Where a chromed rod leaves an electric cylinder, it needs a guide in the aluminium front cap. The rod is 29.93 mm in diameter when finished and slides at up to 250 mm/s, greased, behind a wiper; the cap offers a seat 34 mm in diameter and 28 mm deep from its inner end, the first 26 mm of it inside a round spigot 39.92 mm in diameter, with a 31 mm passage beyond. Both ends of the leg are on free joints, so the side load is mainly the leg's own weight and shaking, under 150 N by estimate; the guide must stay put without extra parts, and the yearly need is 300.

Hard chrome runs well on greased phosphor bronze, so the bush is a plain sleeve turned from bronze bar. It fills the whole 28 mm of the seat. The pressure is then only 150 / (30 × 28) = 0.18 MPa, and the length helps to keep the rod straight.

It is 34.07 mm outside, a press fit of 0.07 mm that holds it in the softer aluminium with no screw or ring. At the far end it lands on the step down to the 31 mm passage.

Pressing closes the bore a little. It is turned to 30.00 mm, and I expect it to lose about 0.03 mm, which leaves roughly 0.04 mm of running clearance on the rod. Chamfers of 0.5 mm at all four edges lead the bush into its seat and the rod into the bush.

The model, in CadQuery:

```python
"""Rod bush."""

import cadquery as cq

LEAD_IN = 0.5  # chamfer on all four edges
BUSH_D = 34
BUSH_L = 28
BUSH_PRESS = 0.07
ROD_D = 30

bush = (
    cq.Workplane("XY")
    .circle((BUSH_D + BUSH_PRESS) / 2)
    .circle(ROD_D / 2)
    .extrude(BUSH_L)
    .edges("%CIRCLE")
    .chamfer(LEAD_IN)
)

result = bush
```
